This link joins a heavy robot's shoulder to its elbow; 10,000 a year. Datum: shoulder axis at the robot's mid-plane; x to the elbow, y to the arm's front, z left, in mm.

- Shoulder carrier: 284 diameter, face at z 112, eighteen M16 on 228, driven from the left.
- Elbow carrier at x 1,075: 250 diameter, face at z 222, eighteen M12 on 214, also from the left.
- On both carriers the screws stand in three groups of six, 16° apart, centred 60°, 180° and 300° from the x axis. A 10 mm dowel at 0° on the same circle is pressed into the link. Each reducer's grease leaves through the link.
- Balancer eye, 40 wide at z 160, on a 40 pin at x −13, y −190; pull 34 kN.
- Lean −60° to +76°. Shoulder buffers, 226 out at z 26 to 54, stand 41.5° behind upright and 119.5° ahead.
- Elbow buffers, 270 out at z 134 to 162, span 17° and travel 315°. The blocked sector centres 9° frontward of the line to the shoulder.
- Elbow load: 5,520 N m bending and 5,200 N down.
- Harness clamps on the left.
- Zero pins, 10 mm, enter from the right at x 225, y 0 for the shoulder and at x 879, y 30 for the elbow.

The two carriers face the same way but lie 110 mm apart sideways, so the link must step left as it rises. A hollow ductile-iron casting does this in one piece, with 12 mm walls all round for bending and twist.

Near the elbow, at x 880, the box is 248 × 104 mm outside. It carries 5,520 + 5,200 × 0.195 × sin 76° = 6,500 N m on about 460 cm³, or 14 MPa. The size therefore serves stiffness.

Round wells open to the left let the carrier screws go in. Their heads sit on faced lands, with 30 mm of iron under them at the shoulder and 28 at the elbow. Two holes of about 50 mm, each through both sides, let the core out.

The balancer's eye sits in a 44 mm clevis between ears 26 and 63 mm thick. One cast lug, from 20° to 42° ahead of the arm's line, meets both shoulder buffers. Two lugs spanning 28° block the elbow, as 360 − 315 − 17 = 28.

CAD program (CadQuery, mm):

```python
"""Lower arm."""

import math
import cadquery as cq

SHOULDER_X, SHOULDER_Z = 312, 670
LOWER_ARM = 1075
STOCK = 3  # on cast faces that are machined
DRAFT = 1.5
LEAD_IN = 0.8
EDGE_BREAK = 0.5  # round the machined faces that a hand meets
PITCH = {3: 0.5, 4: 0.7, 5: 0.8, 6: 1, 8: 1.25, 10: 1.5, 12: 1.75, 16: 2, 24: 3}
CLEAR = {3: 3.2, 4: 4.5, 5: 5.5, 6: 6.6, 8: 9, 10: 11, 12: 13.5, 16: 17.5}
GREASE_PITCH = {10: 1, 12: 1.5, 22: 1.5}  # DIN 906 plugs and DIN 71412 nipples
DOWELS = {6: 16, 8: 16, 10: 24, 12: 32, 20: 70}  # ISO 8734, by diameter: length
ZERO_PIN = 10
STOP_L = 50


def spaced(count, first=0.0):
    return [first + 360 * k / count for k in range(count)]


def grouped(middles, count, step):
    return [m + step * (k - (count - 1) / 2) for m in middles for k in range(count)]


SHOULDER = {"carrier": (284, 102), "out_screw": 16, "out_circle": 228, "out_angles": grouped(spaced(3, 60), 6, 16), "dowel": 10}
ELBOW = {"carrier": (250, 62), "out_screw": 12, "out_circle": 214, "out_angles": grouped(spaced(3, 60), 6, 16), "dowel": 10}
SHOULDER_FACE = 10
TRUNNION_X, BALANCER_Y, TRUNNION_Z = -312, 160, 628
PIVOT_D = 40
EYE_W = 40
CRANK = 190  # from the shoulder axis to the rod's pin
ARM_ROWS = [(40, -128, 132, 84, 262), (170, -100, 164, 68, 264), (300, -76, 176, 72, 269), (515, -70, 178, 110, 281), (730, -66, 174, 156, 292), (880, -84, 164, 192, 296), (1010, -128, 146, 216, 296)]
ARM_WALL, ARM_PARTING = 12, 240
HUB_R, HUB_TOP, HUB_FLOOR, HEAD_R, HEAD_FACE, HEAD_TOP, HEAD_FLOOR = 154, 272, 142, 173, 210, 303, 250
CORE_HOLES, CORE_HOLE_D = [(300, 68), (725, 72)], 48
EAR_TOP = 246
STOP_RADIUS = {"elbow": 270}
LUG_END = {"shoulder": 22, "elbow": 143}
SHOULDER_LUG = (20, 42)
ELBOW_FACE = 160
CLAMP_SCREWS = 50
ORIGIN = cq.Location()


def pos(x, y, z=0):
    return cq.Location((x, y, z))


def up(z):
    return pos(0, 0, z)


def turned(angle):
    return cq.Location((0, 0, 0), (0, 0, angle))


def flipped(z=0.0):
    return cq.Location((0, 0, z), (180, 0, 0))


def polar(radius, angle):
    return radius * math.cos(math.radians(angle)), radius * math.sin(math.radians(angle))


def ring(circle, angles):
    return [polar(circle / 2, a) for a in angles]


def oblong(a0, a1, b0, b1, *radius):
    return [(a0, b0, *radius), (a1, b0, *radius), (a1, b1, *radius), (a0, b1, *radius)]


def centred(width, height, *radius):
    return oblong(-width / 2, width / 2, -height / 2, height / 2, *radius)


def outline(points):
    """A sketch through points (a, b) or (a, b, corner radius)."""
    corners = [p[:2] for p in points]
    sketch = cq.Sketch().polygon([*corners, corners[0]])
    for a, b, radius in (p for p in points if len(p) == 3):
        sketch = sketch.vertices(cq.selectors.NearestToPointSelector((a, b, 0))).fillet(radius).reset()
    return sketch


def spun(points, at=ORIGIN):
    """A body of revolution through points (r, z) about the z axis of at."""
    body = cq.Workplane("XZ").placeSketch(outline(points)).revolve(360, (0, 0, 0), (0, 1, 0))
    return body.val().moved(at)


def slab(points, start, end, draft=0.0, edge=0.0, at=ORIGIN):
    """An outline drawn at height start and extruded to end; its far edge rounded."""
    body = cq.Workplane("XY", origin=(0, 0, start)).placeSketch(outline(points)).extrude(end - start, taper=draft)
    if edge:
        body = body.faces(">Z" if end > start else "<Z").edges().fillet(edge)
    return body.val().moved(at)


def boss(d, height, at, edge=3):
    """A round cast boss whose top lies on z = 0 of at."""
    return spun([(0, 0), (d / 2, 0, edge), (d / 2 + height * 0.05, -height), (0, -height)], at)


def faced(at, d):
    return spun([(0, 0), (d / 2, 0), (d / 2, STOCK + 1), (0, STOCK + 1)], at)


def fitted(at, d, floor):
    return spun([(0, floor), (d / 2, floor), (d / 2, -LEAD_IN), (d / 2 + LEAD_IN, 0), (0, 0)], at)


def edge_break(at, r):
    return spun([(r - EDGE_BREAK - 0.2, 0.2), (r + 0.2, -EDGE_BREAK - 0.2), (r + 0.2, 0.2)], at)


def drilled(d, depth, kind, fine):
    """The drill's diameter and depth under a thread, a reamed seat or a plain hole."""
    if kind == "tapped":
        pitch = fine or PITCH[d]
        return round(d - pitch + 0.01, 1), depth + 2 * pitch
    return (d - 0.2 if kind == "reamed" else d), depth


def holes(at, points, d, depth, kind="tapped", fine=None):
    """The tools for a pattern of holes that go down from z = 0 of at."""
    drill_d, drill_depth = drilled(d, depth, kind, fine)
    profile = [(0, 0.5), (d / 2, 0.5), (d / 2, -depth)]
    if drill_depth > depth:
        profile.append((drill_d / 2, -depth))
    if drill_d < d:
        profile.append((drill_d / 2, -drill_depth))
    tool = spun([*profile, (0, -drill_depth - 0.3 * drill_d)])
    return [tool.moved(at * pos(*p)) for p in points]


def grease_ports(at, points, d, depth):
    return holes(at, points, d, depth, fine=GREASE_PITCH[d])


TO_TRUNNION = cq.Vector(TRUNNION_Z - SHOULDER_Z, TRUNNION_X - SHOULDER_X, 0)
PIN = TO_TRUNNION.normalized() * CRANK  # in the lower arm


def clamp_holes(at):
    """Under a harness clamp; the cable runs along x of at."""
    return holes(at, [(0, -CLAMP_SCREWS / 2), (0, CLAMP_SCREWS / 2)], 6, 13)


def output_holes(at, reducer, grip):
    """Through a link that lies on a reducer's carrier; at is the reducer's place."""
    return holes(at * up(reducer["carrier"][1] + grip), ring(reducer["out_circle"], reducer["out_angles"]), CLEAR[reducer["out_screw"]], grip, "plain")


def dowel_hole(at, reducer):
    """In the face that lies on the carrier, between its screws."""
    return holes(at * flipped(reducer["carrier"][1]), [(reducer["out_circle"] / 2, 0)], reducer["dowel"], DOWELS[reducer["dowel"]] / 2, "reamed")


PIN_SCREWS = ring(58, spaced(4, 45))
ARM_ZEROS = {"shoulder": (225, 0), "elbow": (LOWER_ARM - 196, 30)}  # in the lower arm
HUB_FACE = SHOULDER_FACE + SHOULDER["carrier"][1] - 5
HEAD_AT = pos(LOWER_ARM, 0)
ROD_PIN_AT = pos(PIN.x, PIN.y, EAR_TOP)
ARM_CLAMPS_AT = [pos(340, -10, 290), pos(850, -10, 306)]
ELBOW_LUGS = ((-5, 5), (13, 23))  # angles from the arm's middle line
ARM_PAD_AT = cq.Location(cq.Plane(origin=(515, 64, 105), xDir=(1, 0, 0.2), normal=(0.2, 0, -1)))
ARM_ZEROS_AT = {joint: pos(*ARM_ZEROS[joint]) * flipped(z) for joint, z in (("shoulder", 63), ("elbow", 184))}
ARM_BORES = {
    "hub face": faced(flipped(HUB_FACE), 2 * HUB_R + 2),
    "head face": faced(HEAD_AT * flipped(HEAD_FACE), 2 * HEAD_R + 6),
    "hub bolt face": faced(up(HUB_FLOOR), 260),
    "head bolt face": faced(HEAD_AT * up(HEAD_FLOOR), 244),
    "ear face": faced(ROD_PIN_AT, 71),
    "shoulder carrier pilot": fitted(flipped(HUB_FACE), SHOULDER["carrier"][0], -5),
    "elbow carrier pilot": fitted(HEAD_AT * flipped(HEAD_FACE), ELBOW["carrier"][0], HEAD_FACE - ELBOW_FACE - ELBOW["carrier"][1]),
    "rod pin bore": fitted(ROD_PIN_AT, PIVOT_D, -136),
}
ARM_RIMS = [
    (flipped(HUB_FACE), HUB_R - 4 + 4 * STOCK / (ARM_PARTING - HUB_FACE + STOCK)),
    (HEAD_AT * flipped(HEAD_FACE), HEAD_R - 1 + STOCK / (ARM_PARTING - HEAD_FACE + STOCK)),
]
ARM_HOLES = {
    "hub tooling": grease_ports(up(HUB_FLOOR), [(0, 48), (0, -48)], 10, 40),  # also the grease ways
    "head tooling": grease_ports(HEAD_AT * up(HEAD_FLOOR), [(0, 48), (0, -48)], 10, 40),  # also the grease ways
    "shoulder": output_holes(up(SHOULDER_FACE), SHOULDER, HUB_FLOOR - HUB_FACE - 5),
    "elbow": output_holes(HEAD_AT * up(ELBOW_FACE), ELBOW, HEAD_FLOOR - ELBOW_FACE - ELBOW["carrier"][1]),
    "pin screws": holes(ROD_PIN_AT, PIN_SCREWS, 6, 14),
    "shoulder dowel": dowel_hole(up(SHOULDER_FACE), SHOULDER),
    "elbow dowel": dowel_hole(HEAD_AT * up(ELBOW_FACE), ELBOW),
    **{f"{joint} zero": holes(at, [(0, 0)], ZERO_PIN, 11, "reamed") for joint, at in ARM_ZEROS_AT.items()},
    "lower clamp": clamp_holes(ARM_CLAMPS_AT[0]),
    "upper clamp": clamp_holes(ARM_CLAMPS_AT[1]),
    "pad": holes(ARM_PAD_AT, [(-28, 22), (0, 22), (28, 22), (-28, -22), (28, -22)], 6, 9),
}


def arm_section(row, wall):
    """A rounded box section that leans in from the parting on both sides."""
    x, rear, front, right, left = row[0], row[1] + wall, row[2] - wall, row[3] + wall, row[4] - wall
    lean = math.tan(math.radians(DRAFT)) * (ARM_PARTING - right)
    corner = 20 - wall
    section = outline([(rear + lean, right, corner), (front - lean, right, corner), (front, ARM_PARTING), (front - 6, left, corner), (rear + 6, left, corner), (rear, ARM_PARTING)])
    return section.faces().val().outerWire().moved(cq.Location(cq.Plane.named("YZ", (x, 0, 0))))


def lower_arm_skin():
    arm = cq.Workplane(obj=cq.Solid.makeLoft([arm_section(row, 0) for row in ARM_ROWS]))
    arm = arm.union(slab([(*polar(r, a), 6) for r, a in oblong(200, 252, *SHOULDER_LUG)], 120, LUG_END["shoulder"], 2, 3))  # the stop lug
    arm = arm.cut(spun([(0, 0), (198, 0), (194, HUB_FACE + 1, 5), (0, HUB_FACE + 1)], turned(180)))
    arm = arm.cut(spun([(0, 100), (186, 100), (182, HEAD_FACE + 1, 4), (0, HEAD_FACE + 1)], HEAD_AT))
    arm = arm.union(spun([(0, HUB_FACE - STOCK), (HUB_R - 4, HUB_FACE - STOCK), (HUB_R, ARM_PARTING), (HUB_R - 1, HUB_TOP, 6), (0, HUB_TOP)], turned(170)))
    arm = arm.union(spun([(0, HEAD_FACE - STOCK), (HEAD_R - 1, HEAD_FACE - STOCK), (HEAD_R, ARM_PARTING), (HEAD_R - 2, HEAD_TOP, 12), (0, HEAD_TOP)], HEAD_AT))
    # The clevis for the balancer's rod
    ear = [(PIN.x - 75, -120), (PIN.x - 38, PIN.y - 44, 34), (PIN.x + 38, PIN.y - 44, 34), (PIN.x + 56, -120)]
    arm = arm.union(slab(ear, BALANCER_Y - EYE_W / 2 - 2, 112))
    arm = arm.union(slab(ear, BALANCER_Y + EYE_W / 2 + 2, EAR_TOP - 1))
    arm = arm.union(boss(69, 6, ROD_PIN_AT * up(STOCK), 1))
    for at in ARM_CLAMPS_AT:
        arm = arm.union(slab(centred(44, 76, 8), -26, 0, 5, 2, at))
    arm = arm.union(slab(centred(108, 96, 14), -12, 0, 20, 2, ARM_PAD_AT))
    for lug in ELBOW_LUGS:
        corners = [(*polar(STOP_RADIUS["elbow"] + dr, 180 - a), 5) for dr, a in oblong(-STOP_L / 2, STOP_L / 2, *lug)]
        arm = arm.union(slab(corners, 200, LUG_END["elbow"], 1, 3, HEAD_AT))
    for at in ARM_ZEROS_AT.values():
        arm = arm.union(boss(22, 14, at, 2))
    # Bolt wells, and the rough recesses for the carriers
    for at, floor, land, r in ((ORIGIN, HUB_FLOOR, (98, 128), HUB_R - 19), (HEAD_AT, HEAD_FLOOR, (93, 120), HEAD_R - 26)):
        arm = arm.cut(spun([(0, floor - 1), (land[0] - 2, floor - 1), (land[0], floor + STOCK), (land[1], floor + STOCK), (land[1] + 1, floor - 1), (r, floor - 1, 4), (r + 5, 320), (0, 320)], at))
    for at, floor, r in ((ORIGIN, HUB_FACE + 5, SHOULDER["carrier"][0] / 2), (HEAD_AT, ELBOW_FACE + ELBOW["carrier"][1], ELBOW["carrier"][0] / 2)):
        arm = arm.cut(spun([(0, floor + 6), (82, floor + 6, 4), (86, floor - STOCK), (r - STOCK - 1, floor - STOCK), (r - STOCK, floor - 20), (0, floor - 20)], at))
    return arm


def lower_arm_room():
    room = cq.Workplane(obj=cq.Solid.makeLoft([arm_section(row, ARM_WALL) for row in ARM_ROWS]))
    room = room.cut(spun([(0, 0), (212, 0), (210, 124, 14), (HUB_R, 124), (HUB_R, 320), (0, 320)], turned(180)))
    room = room.cut(spun([(0, 100), (200, 100), (198, 226, 12), (HEAD_R - 4, 226), (HEAD_R - 4, 320), (0, 320)], HEAD_AT))
    for x, y in CORE_HOLES:
        room = room.union(spun([(0, 40), (CORE_HOLE_D / 2 - 1, 40), (CORE_HOLE_D / 2 + 4, ARM_PARTING), (CORE_HOLE_D / 2, 330), (0, 330)], pos(x, y)))
    return room


arm = lower_arm_skin().cut(lower_arm_room())
for tool in ARM_BORES.values():
    arm = arm.cut(tool)
for at, r in ARM_RIMS:
    arm = arm.cut(edge_break(at, r))
arm = arm.cut(cq.Workplane().newObject([tool for tools in ARM_HOLES.values() for tool in tools]))

result = arm
```
